The thumb of a prosthetic hand comes out through a large opening in the palm. A flexible cover must close the gap between them in every pose.

Datum: the hand's long axis X from the wrist face, Y to the little finger.
- Opening in the nylon palm shell: X 5.6 to 52.5 mm, from 55° to 173° round X, counted from Y toward the palm.
- The thumb swings 68° about a line parallel to X, at Y -5 and 15.5 mm toward the palm, and bends 60° about a cross axis 14 mm from that line, at X 27.
- The thumb wears a rubber sleeve, stretched over its frame, with a groove all round, 4.5 mm high and 0.4 mm deep. With the thumb opposed to the fingers and bent 18° from wide open, the groove lies 20 mm from the swing line, square out through the cross axis, which is then at 98° round X, counted like the opening. From that direction it is tilted 14° toward the fingertips and 14° away from the little finger.
- In the farthest pose, the distance from opening to groove is 22 to 46 mm, depending on the place.
- It must hardly resist the thumb, keep out splashes and crumbs, and peel off for service.
- Yearly need: 200.

Stretched rubber would pull the thumb back, so this cover only bends. All round, its wall is 12% longer than the farthest pose draws out: between 25 and 52 mm of rubber for gaps of 22 to 46. Three folds take up the spare length.

The wall is 1 mm thick. I choose NBR of about 50 Shore A because it takes glue, which silicone doesn't, and both ends are bonded.

- **Rim:** it follows the opening's edge and lies on the outside of the shell with a 2.8 mm lap.
- **Cuff:** it is 3.5 mm high, follows the thumb's outline, and lies in the sleeve's groove, whose edge keeps it from sliding off.

For service, both bonds stay whole: the thumb's tip and the palm shell are unscrewed, and the sleeve peels off the thumb's frame together with gaiter and shell.

The folds undercut any simple core. The gaiter is therefore pressed between two mould halves round a two-piece mandrel, and peeled off it while the rubber gives. The life of the folds is to be tested.

CAD program (build123d, mm):

```python
"""Thumb gaiter. Origin on the thumb's swing line, level with the wrist face; X as in the hand, Z out of the palm, leaning 35 degrees away from the little finger."""

import math
from functools import cache
from itertools import accumulate
from build123d import *

UNDER = Rot(180, 0, 0)
SWING_AXIS, THUMB_X, THUMB_OFFSET = (-5, -15.5), 27, 14
OPPOSED, SWING_TRAVEL, THUMB_OPEN, THUMB_TRAVEL = -8, 68, 42, 60  # opposed, its pad meets index and middle finger; swung aside, the index's flank
THUMB_SEAM = -38
HEEL_ROUND = 18
SLEEVE_ROWS = [(THUMB_SEAM, -9.5, 9.5, -2, 19.5, 2.6, 8.7), (-28, -9.4, 10.6, -6.5, 20.2, (2.8, 2.3), 9), (-18, -9.8, 13, -12.5, 20.8, (2.9, 2.5), 7),
               (-8, -11, 15.6, -16.5, 21, 2.9, 3), (20, -11.5, 17, -18, 20.4, 2.8, 1.2)]
GAITER_ANGLE, GAITER_LAP, GAITER_T, GAITER_SLACK, GAITER_BELLY, FOLDS = -35, 2.8, 1, 1.12, 0.5, 3
CUFF_AT = 20
CUFF_TILT = (14, -14)
CUFF_H = 3.5
GAITER_RIM = [(5.6, 110), (5.8, 135), (7.5, 155), (12.5, 166), (20, 171.5), (29, 173), (38, 172), (47.5, 169), (52.5, 159),
              (51, 142), (48.5, 119), (47, 92), (44, 66), (37.5, 55), (29, 55), (20, 58), (12, 67), (7, 86)]  # X, degrees from Y toward the palm
HAND_ROWS = [(2.5, -25.5, 25.5, -25.5, 25.5, 2, 0), (12, -27.2, 28.4, -24.5, 25.2, (2.4, 2.15), 3.5), (26, -30.3, 31.2, -22, 24.4, (3, 2.5), 8.5),
             (42, -33.5, 33.2, -16, 23.2, (3.2, 3.3), 9), (54, -35.9, 34.7, -10.5, 22.7, (3.2, 5), 9), (70, -38.2, 35.8, -8.5, 22.2, (3.2, 6), 9)]
BACK_FLUTES = (16, 60, 0.55)  # three hollows along the back of the hand: they begin at this X, and by the next are that deep


def polar(radius, angle):
    return radius * math.cos(math.radians(angle)), radius * math.sin(math.radians(angle))


def full(row):
    n = row[5] if isinstance(row[5], tuple) else (row[5], row[5])
    return (*row[:5], *n, row[6] if len(row) > 6 else (row[3] + row[4]) / 2)


def section(x, y0, y1, z0, z1, above, below, mid, flutes=None):
    """The outline across X: fullness 2 is an ellipse, 6 nearly a rectangle."""
    points, count = [], 64 if flutes else 32
    depth = flutes[2] * max(x - flutes[0], 0) / (flutes[1] - flutes[0]) if flutes else 0
    for k in range(count):
        c, s = polar(1, 360 * k / count - 90)
        n, high = (above, z1 - mid) if s > 0 else (below, mid - z0)
        reach = (abs(c) ** n + abs(s) ** n) ** (-1 / n)
        dip = depth * math.cos(math.tau * c * reach) ** 2 if s > 0 and abs(c * reach) < 0.75 else 0
        points.append(Vector(x, (y0 + y1) / 2 + (y1 - y0) / 2 * c * reach, mid + high * s * reach - dip))
    return Wire([Edge.make_spline(points, periodic=True, parameters=list(range(count + 1)))])


def rounded(row, depth, barrel):
    """Rows that close an end over depth, as a dome or as a barrel about Y."""
    x, y0, y1, z0, z1, above, below, mid = row
    y, rows = (y0 + y1) / 2, []
    for f in (0.15, 0.3, 0.45, 0.6, 0.72, 0.83, 0.92, 0.98, 1):
        wide = 1 - 0.12 * (1 - f) ** 2 if barrel else f
        rows.append((x + depth * (1 - math.sqrt(1 - f * f)), y + (y0 - y) * wide, y + (y1 - y) * wide, mid + (z0 - mid) * f, mid + (z1 - mid) * f, above, below, mid))
    return rows


def even(rows, count):
    """Rows at even steps, on curves that pass through the given ones and never overshoot them."""
    steps = [math.hypot(b[0] - a[0], max(abs(v - u) for u, v in zip(a[1:5], b[1:5]))) for a, b in zip(rows, rows[1:])]
    rates = [[(v - u) / h for u, v in zip(a, b)] for a, b, h in zip(rows, rows[1:], steps)]
    slopes = [rates[0], *([2 * p * q / (p + q) if p * q > 0 else 0 for p, q in zip(a, b)] for a, b in zip(rates, rates[1:])), rates[-1]]
    out = []
    for i in range(count):
        s, k = i * sum(steps) / (count - 1), 0
        while k < len(steps) - 1 and s > steps[k]:
            s, k = s - steps[k], k + 1
        t, h = s / steps[k], steps[k]
        out.append([(1 + 2 * t) * (1 - t) ** 2 * a + t * (1 - t) ** 2 * h * p + t * t * (3 - 2 * t) * b + t * t * (t - 1) * h * q
                    for a, b, p, q in zip(rows[k], rows[k + 1], slopes[k], slopes[k + 1])])
    return out


def body(rows, wall=0, start=0, end=0, barrel=False, past=0, count=20, flutes=None):
    """A smooth solid along X, wall inside the rows. start and end round it off over that depth; a square end runs on by past."""
    rows = [full(r) for r in rows]
    near = [(rows[max(k - 1, 0)], rows[min(k + 1, len(rows) - 1)]) for k in range(len(rows))]
    rows = [(r[0], *(r[i] + wall * math.hypot(1, (b[i] - a[i]) / (b[0] - a[0])) * (1 if i % 2 else -1) for i in range(1, 5)), *r[5:]) for r, (a, b) in zip(rows, near)]
    for way, depth in ((1, start), (-1, end)):
        first, *rest = rows[::way]
        first = (first[0] + way * (wall if depth else -past), *first[1:])
        rows = ((rounded(first, way * (depth - wall), barrel) if depth else [first]) + rest)[::way]
    return Solid.make_loft([section(*r, flutes) for r in even(rows, count)])


def skinned(runs, caps):
    """The solid that the lofts through each run of rings and the flat caps enclose."""
    faces = [face for run in runs for face in Shell.make_loft(run, ruled=len(run) == 2).faces()]
    solid = Solid(Shell(faces + caps))
    return solid.fix() if solid.volume > 0 else Solid(solid.wrapped.Complemented()).fix()


def thumb_place(swing, opening):
    return YOKE * Rot(swing, 0, 0) * Pos(0, 0, THUMB_OFFSET) * Rot(0, opening, 0)


YOKE = Pos(THUMB_X, *SWING_AXIS) * Rot(OPPOSED, 0, 0) * Rot(0, 180, 0)
THUMB = thumb_place(0, THUMB_OPEN)
CUFF = YOKE * Pos(0, 0, CUFF_AT) * Rot(*CUFF_TILT, 0)
GAITER = Pos(0, *SWING_AXIS) * Rot(GAITER_ANGLE, 0, 0) * UNDER


@cache
def sleeve_body(wall=0, past=0):
    return body(SLEEVE_ROWS, wall, end=HEEL_ROUND, past=past)


@cache
def on_palm(x, angle):
    """The point of the palm's skin at that X and angle, and the way out of it."""
    return leaving(hand_body(), (x, 0, 0), (0, *polar(1, -angle)))


def leaving(solid, start, way):
    return max(solid.find_intersection_points(Axis(start, way)), key=lambda hit: hit[0].dot(Vector(way)))


def loop(points):
    return Wire([Edge.make_spline(list(points), periodic=True, parameters=list(range(len(points) + 1)))])


def gaiter_rim():
    """Three stations for each listed one, on a smooth line."""
    line = loop(GAITER_RIM).edge().geom_adaptor()
    return [line.Value(k / 3).Coord()[:2] for k in range(3 * len(GAITER_RIM))]


def folded(length, chord):
    """Points (share of the chord, way out) of a strip of that length that lies in even folds to both sides of its chord, and then turns up into the cuff."""
    count, lean = 32 * FOLDS + 4, 64
    for halving in range(1, 12):
        steps = [Vector(polar(length / count, -lean * math.cos(math.tau * (k + 0.5) / 32))) for k in range(count)]
        *_, end = points = list(accumulate(steps, initial=Vector()))
        lean += math.copysign(64 / 2 ** halving, end.length - chord)
    return [(end.dot(point) / end.length ** 2, end.cross(point).Z / end.length) for point in points[::4]]


@cache
def gaiter_rings():
    """Rings of points from the gaiter's edge to the top of its cuff: those of its inside, and those of its outside."""
    cuff, sleeve, rim, lines = Plane(CUFF), THUMB * sleeve_body(), [on_palm(*station) for station in gaiter_rim()], []
    poses = [thumb_place(SWING_TRAVEL * s / 2, THUMB_TRAVEL * o / 4) * THUMB.inverse() for s in range(3) for o in range(5)]
    for k, (point, normal) in enumerate(rim):
        along = (rim[k + 1 - len(rim)][0] - rim[k - 1][0]).normalized()
        beside, spoke = point + normal.cross(along) * GAITER_LAP, cuff.z_dir.cross(point - cuff.origin).cross(cuff.z_dir)
        edge, foot = (at + up * GAITER_T / 2 for at, up in (on_palm(beside.X, math.degrees(math.atan2(-beside.Z, beside.Y))), rim[k]))
        neck, top = (leaving(sleeve, cuff.origin + cuff.z_dir * up, spoke)[0] for up in (0, CUFF_H))
        chord, drawn_out = neck - foot, max(((pose * Pos(neck)).position - foot).length for pose in poses)
        folds = [foot + chord * share + chord.cross(along).normalized() * (out + GAITER_BELLY * math.sin(math.pi * share))
                 for share, out in folded(GAITER_SLACK * drawn_out, chord.length)]
        lines.append([Plane(GAITER).to_local_coords(p) for p in (edge, *folds, top)])
    walls = [[], []]
    for k, line in enumerate(lines):
        runs, halves = [b - a for a, b in zip(line, line[1:])], []
        for n, pair in enumerate(zip(runs[:1] + runs, runs + runs[-1:])):
            a, b = (run.cross(lines[k + 1 - len(lines)][n] - lines[k - 1][n]).normalized() for run in pair)
            halves.append((a + b) * (GAITER_T / 2 / (1 + a.dot(b))))
        for wall, way in zip(walls, (-1, 1)):
            wall.append([point + half * way for point, half in zip(line, halves)])
    return [list(zip(*wall)) for wall in walls]


def gaiter_runs(rings):
    """Lap, folds, shoulder and cuff, each through its own rings."""
    return [rings[:2], rings[1:-2], rings[-3:-1], rings[-2:]]


@cache
def hand_body(wall=0):
    return body(HAND_ROWS, wall, past=0.2 if wall > 0 else 0, count=12, flutes=BACK_FLUTES)


inside, outside = ([loop(points) for points in rings] for rings in gaiter_rings())
with BuildPart() as gaiter:
    add(skinned([*gaiter_runs(inside), *gaiter_runs(outside), [inside[0], outside[0]], [inside[-1], outside[-1]]], []))

result = gaiter.part
```
